Four batteries of 57 kg stand in a block, 560 x 500 mm, on a 5 mm steel floor in a vehicle. A stop on each of three sides keeps the block from sliding; a wall does so on the fourth.

- Between battery and stop goes a rubber strip, 300 mm long, 20 mm high and 12 mm thick, squeezed to 10 mm.
- Load: the whole block at 1 g, 2.2 kN, spread over the strip, on top of the squeezed rubber's own push.
- At the front, a foam seal begins 16 mm from the battery's face, and screw heads of 10.5 mm diameter sit 164 mm each side of the middle. A steel sill is later lowered on to the seal; its edge ends 17 mm from the battery's face, 9 mm above the floor.
- The batteries are lowered in from above.
- One piece for all three sides: 36 a year.

The front side sets the size. The squeezed rubber takes 10 of the 16 mm there, which leaves 6 mm for the stop, so it is a flat bar 6 mm thick standing on edge and welded to the floor. The sill's edge then passes 1 mm in front of it, so the bar must be welded upright and on its line.

A square-edged rubber strip and the seal would leave no room for a weld along either side of the bar. The strip's designer is therefore asked to have its lower edge trimmed on the bar's side, before it is stuck on, to a bevel 4 mm high and 6 mm deep. That makes room there for three 3 mm fillets, each 50 mm long: one at each end of the bar and one in the middle. At the floor the bevel leaves 6 mm of rubber, which ends 1 mm short of the fillets even when the battery presses the strip back. The model shows the bar as sawn, without weld metal.

At 20 mm high it backs the whole rubber strip and stays low enough for the batteries to pass. Its 300 mm length matches the strip and ends almost 9 mm short of the screw heads.

The trimmed rubber bears on the bar from 4 to 20 mm up, so the load acts 12 mm above the floor. The rubber's push adds to it: solid rubber of 60 Shore, squeezed by a sixth, presses with up to about 1.5 MPa, or 7,200 N over 300 x 16 mm. The fillets hold only 150 mm of the bar's length, so together that gives 9,400 x 12 / (150 x 6² / 6) = 125 MPa. S235 is ample. The fillets hold the bar down with 112,800 / 6 = 18,800 N and take the 9,400 N sideways as well. That makes 21,000 N on 3 x 50 x 2.1 = 315 mm², about 67 MPa, which they bear easily. Stock bar of 20 x 6 only needs sawing to length. It has no holes, and the same piece fits the roomier sides.

The model, in build123d:

```python
"""Battery stop."""

import math
from build123d import *

FIREWALL_Y = 115
BATTERY = (560, 125, 316)
BATTERY_Y = -332.5
BATTERIES = 4
BATTERY_STOP = (6, 20, 300)
BATTERY_GAP = FIREWALL_Y - BATTERY_Y - (BATTERIES - 0.5) * BATTERY[1]
WAYS = {"x": Vector(1, 0, 0), "y": Vector(0, 1, 0), "z": Vector(0, 0, 1)}


def across(axis, at):
    return {"x": Plane.YZ.offset(at), "y": Plane.XZ.offset(-at), "z": Plane.XY.offset(at)}[axis]


def outline(*corners):
    """A polygon; a corner (u, v, radius) is rounded."""
    ends = []
    for before, corner, after in zip(corners[-1:] + corners, corners, corners[1:] + corners[:1]):
        here = Vector(corner[:2])
        if len(corner) == 2:
            ends.append((here, None, here))
            continue
        a, b = (Vector(before[:2]) - here).normalized(), (Vector(after[:2]) - here).normalized()
        half, radius = math.radians(a.get_angle(b)) / 2, corner[2]
        ends.append((here + a * (radius / math.tan(half)), here + (a + b).normalized() * (radius / math.sin(half) - radius), here + b * (radius / math.tan(half))))
    with BuildSketch() as sketch:
        with BuildLine():
            for (start, middle, end), following in zip(ends, ends[1:] + ends[:1]):
                if middle is not None:
                    ThreePointArc(start, middle, end)
                if (following[0] - end).length > 1e-5:
                    Line(end, following[0])
        make_face()
    return sketch.sketch


def oblong(u, v, radius=0):
    corners = [(u[0], v[0]), (u[1], v[0]), (u[1], v[1]), (u[0], v[1])]
    return outline(*[(*c, radius) if radius else c for c in corners])


def span(size, middle=0):
    return middle - size / 2, middle + size / 2


def pad(axis, reach, sketch, mode=Mode.ADD):
    """Extrudes a sketch along an axis, from one coordinate to another."""
    extrude(across(axis, min(reach)) * sketch, amount=abs(reach[1] - reach[0]), dir=WAYS[axis], mode=mode)


# Three 3 mm fillets, each 50 long, hold it to the floor on the battery's side, under the rubber strip's bevel.
thickness, height, length = BATTERY_STOP
with BuildPart() as stop:
    pad("y", span(length), oblong((BATTERY_GAP, BATTERY_GAP + thickness), (0, height)))

result = stop.part
```
